A 9 mm wide HTD 3M belt drives the inner of two concentric shafts in a robot arm through this 90-tooth pulley, with up to 1.3 N m, while its pull of about 130 N must go into the 15 mm outer shaft and not bend the 8 mm inner one; the two turn at different speeds. Measured from the belt's middle toward the free end, the outer shaft stops at 2.5 mm and the inner at 14.5 mm, with a 3 mm key from 3.5 to 13.5 mm; a 17.5 mm spacer on the outer shaft ends at −2.5 mm, and another pulley turns at −7.5 mm. The cover leaves 8 mm at the rim and 17.5 mm within a 35 mm circle, the space is dry, and 1,000 are needed yearly.

The pull has to reach the outer shaft without a lever, so a 15 × 24 × 5 mm ball bearing sits inside the pulley, centred on the belt. Its seat is bored 8 mm deep from the front, which lets the spacer reach the inner ring. A 21 mm relief, 0.5 mm deep, keeps that ring and the shaft's end from rubbing.

Behind it the bore narrows to 8 mm for 11.5 mm of length and takes only torque, through the key. An M4 set screw in the hub presses on the key and removes its play, which would otherwise show as lost motion when the drive reverses.

The rim is 11 mm wide for a 9 mm belt and 85.2 mm across, without flanges. The hub is 20.8 mm, enough for the set screw's 5 mm of thread. It is turned from aluminium to keep the inertia low; then the 90 grooves are milled and the keyway is broached.

The part in build123d (millimetres):

```python
"""Turn pulley."""

import math
from collections import namedtuple
from build123d import *

COARSE = {3: 0.5, 4: 0.7, 5: 0.8, 6: 1, 8: 1.25, 10: 1.5, 12: 1.75, 16: 2}
DRILL_POINT = 140
DOT_POINT = 118
BEARINGS = {"32922": (110, 150, 25), "32920": (100, 140, 25), "32918": (90, 125, 23), "32005": (25, 47, 15),
            "61820": (100, 125, 13), "61818": (90, 115, 13), "61810": (50, 65, 7), "6204": (20, 47, 14),
            "6202": (15, 35, 11), "6003": (17, 35, 10), "6002": (15, 32, 9), "6001": (12, 28, 8), "6903": (17, 30, 7), "6902": (15, 28, 7),
            "6900": (10, 22, 6), "6802": (15, 24, 5), "6800": (10, 19, 5), "4202": (15, 35, 14), "3804": (20, 32, 10), "3001": (12, 28, 12)}  # bore, outside, width
Key = namedtuple("Key", "w h length sunk")  # DIN 6885 A
PULLEY_KEY = Key(3, 3, 14, 1.8)
BELT_PITCH = 3
GROOVE_D = 2
GROOVE_DEPTH = 1.25
SMALL_PULLEY = 22
LARGE_PULLEY = 90
TURN_BELT_Z = -62.5
PULLEY_W = 11
PULLEY_HUB = 9
INNER_SHAFT_D = 8
PULLEY_SEAT = BEARINGS["6802"][2] / 2  # the turn pulley's bearing ends this far to each side of its belt's middle
X = Vector(1, 0, 0)
Y = Vector(0, 1, 0)
CUT, SHARP = Mode.SUBTRACT, True
Hole = namedtuple("Hole", "at way d depth kind pitch")  # kind: drill, tap, ream, seat (a fine bore), thread (cut into a seat), recess or dot
Turned = namedtuple("Turned", "outer inner", defaults=[None])  # (radius, z) corners with z rising


def polar(r, angle, centre=(0, 0)):
    return centre[0] + r * math.cos(math.radians(angle)), centre[1] + r * math.sin(math.radians(angle))


def seat(d):
    """The bore that grips a bearing's outer ring (N6)."""
    return d - (0.03 if d > 100 else 0.015 if d > 30 else 0.01)


def bearing_of(point):
    return math.degrees(math.atan2(point[1], point[0]))


def outline(*corners):
    """A polygon through (x, y) corners; a third number rounds that corner."""
    with BuildSketch() as sketch:
        Polygon(*[c[:2] for c in corners], align=None)
        for x, y, radius in (c for c in corners if len(c) > 2):
            fillet(sketch.vertices().sort_by_distance((x, y, 0))[0], radius)
    return sketch.sketch


def oblong(x0, x1, y0, y1, radius=0):
    return outline(*[(x, y, radius) if radius else (x, y) for x, y in ((x0, y0), (x1, y0), (x1, y1), (x0, y1))])


def hull(*circles):
    """The outline of a band laid round (x, y, radius) circles, listed anticlockwise."""
    pairs = list(zip(circles, circles[1:] + circles[:1]))
    normals = [bearing_of((b[0] - a[0], b[1] - a[1])) - math.degrees(math.acos((a[2] - b[2]) / math.dist(a[:2], b[:2]))) for a, b in pairs]
    with BuildSketch() as sketch:
        with BuildLine():
            for (a, b), before, after in zip(pairs, normals[-1:] + normals, normals):
                ThreePointArc(*[polar(a[2], before + (after - before) % 360 * f, a) for f in (0, 0.5, 1)])
                Line(polar(a[2], after, a), polar(b[2], after, b))
        make_face()
    return sketch.sketch


def slab(sketch, a, b, plane=Plane.XY, draft=0, edge=0, mode=Mode.ADD):
    """Extrudes the sketch from height a to b over the plane, drafted away from a, with its far edge rounded."""
    with BuildPart() as lump:
        extrude([f if f.normal_at().Z > 0 else -f for f in sketch.faces()], abs(b - a), taper=draft)
        if edge:
            fillet(lump.edges().group_by(Axis.Z)[-1], edge)
    add(plane.offset(a).location * (lump.part if b > a else lump.part.mirror(Plane.XY)), mode=mode)


def spun(corners, plane=Plane.XY, mode=Mode.ADD):
    """Revolves (radius, z) corners about the plane's normal."""
    with BuildPart() as lump:
        revolve(Plane.XZ * outline(*corners), Axis.Z)
    add(plane.location * lump.part, mode=mode)


def steps(z, *lands, edge=0.5, bore=False):
    """The corners of a shaft or bore that starts at z and has (diameter, end) lands, with a lead-in on each open edge unless the land is SHARP."""
    corners, out = [], -1 if bore else 1
    for k, (d, end, *sharp) in enumerate(lands):
        drops = [out * (d - lands[j][0]) / 2 if 0 <= j < len(lands) else 2 * edge for j in (k - 1, k + 1)]
        first, last = (min(edge, drop / 2, (end - z) / 3) if drop > 0.2 and not sharp else 0 for drop in drops)
        corners += [(d / 2 - out * first, z), (d / 2, z + first)] if first else [(d / 2, z)]
        corners += [(d / 2, end - last), (d / 2 - out * last, end)] if last else [(d / 2, end)]
        z = end
    return corners


def bores(z, *lands, edge=0.5):
    return steps(z, *lands, edge=edge, bore=True)


def turn(profile):
    spun(profile.outer + (profile.inner or [(0, profile.outer[0][1]), (0, profile.outer[-1][1])])[::-1])


def holes(plane, places, d, depth, kind="drill", pitch=None):
    """Holes that go into the plane, against its normal."""
    pitch = pitch or (COARSE[d] if kind == "tap" else 0)
    return [Hole(plane.from_local_coords((x, y, 0)), -plane.z_dir, d, depth, kind, pitch) for x, y in places]


def pilot(hole):
    """Diameter and full depth of the drill that opens a hole."""
    return {"tap": (round((hole.d - hole.pitch) * 20) / 20, hole.depth + 2 * hole.pitch),
            "ream": (round(hole.d - 0.2, 1), hole.depth + 1)}.get(hole.kind, (hole.d, hole.depth))


def lead_in(hole):
    """The chamfer at the mouth of a seat or reamed hole."""
    return {"seat": 1 if hole.d > 70 else 0.5, "ream": 0.3 * (hole.d > 3)}.get(hole.kind, 0)


def drill(table):
    cutters = []
    for hole in table:
        edge = lead_in(hole)
        corners = [(0, 0), (hole.d / 2 + edge, 0), *[(hole.d / 2, edge)] * bool(edge), (hole.d / 2, hole.depth)]
        d, depth = pilot(hole)
        if d < hole.d:
            corners += [(d / 2, hole.depth), (d / 2, depth)]
        point = 0 if hole.kind in ("seat", "thread", "recess") else d / 2 / math.tan(math.radians((DOT_POINT if hole.kind == "dot" else DRILL_POINT) / 2))
        with BuildPart() as cutter:
            spun(corners + [(0, depth + point)], Plane(hole.at, z_dir=hole.way))
        cutters.append(cutter.part)
    add(cutters, mode=CUT)


def beside(x, way, places, *hole):
    """Holes at (y, z) places in a face at x that looks along +x or -x."""
    return holes(Plane((x, 0, 0), Y * way, X * way), [(y * way, z) for y, z in places], *hole)


Keyed = namedtuple("Keyed", "key d z")  # a key on +x of a shaft of diameter d, with its middle at z


def keyway_top(keyed):
    return keyed.d / 2 - keyed.key.sunk + keyed.key.h + 0.2


def keyway(keyed):
    slab(oblong(0, keyway_top(keyed), -keyed.key.w / 2, keyed.key.w / 2), keyed.z - 40, keyed.z + 40, mode=CUT)


TURN_PULLEY_KEY = Keyed(PULLEY_KEY._replace(length=10), INNER_SHAFT_D, TURN_BELT_Z - 8.5)
Rim = namedtuple("Rim", "teeth d z0 z1")
SMALL_RIM, LARGE_RIM = (Rim(teeth, round(teeth * BELT_PITCH / math.pi - 0.76, 2), *ends)
                        for teeth, *ends in ((SMALL_PULLEY, -50, -20), (LARGE_PULLEY, -PULLEY_W / 2, PULLEY_W / 2)))
SET_SCREW_Z, SET_SCREW_L = (PULLEY_W + PULLEY_HUB) / 2, 5


def groove_centre(rim):
    return rim.d / 2 - GROOVE_DEPTH + GROOVE_D / 2


def cut_grooves(rim):
    with BuildPart() as groove:
        slab(hull((groove_centre(rim), 0, GROOVE_D / 2), (rim.d / 2 + 1, 0, GROOVE_D / 2)), rim.z0, rim.z1)
    with PolarLocations(0, rim.teeth):
        add(groove.part, mode=CUT)


def hub_radius(keyed):
    return keyway_top(keyed) + SET_SCREW_L


def pulley_blank(keyed):
    end = PULLEY_W / 2 + PULLEY_HUB
    pocket = [(seat(24), PULLEY_SEAT), (21, PULLEY_SEAT + 0.5, SHARP)] if keyed is TURN_PULLEY_KEY else []  # seat of a 6802, and relief for its inner ring
    return Turned(steps(-PULLEY_W / 2, (LARGE_RIM.d, PULLEY_W / 2, SHARP), (2 * hub_radius(keyed), end)), bores(-PULLEY_W / 2, *pocket, (keyed.d, end), edge=0.3))


def pulley_holes(keyed):
    return beside(hub_radius(keyed), 1, [(0, SET_SCREW_Z)], 4, SET_SCREW_L + 4, "tap")


keyed = TURN_PULLEY_KEY

with BuildPart() as pulley:
    turn(pulley_blank(keyed))
    cut_grooves(LARGE_RIM)
    keyway(keyed._replace(z=0))
    drill(pulley_holes(keyed))

result = pulley.part
```
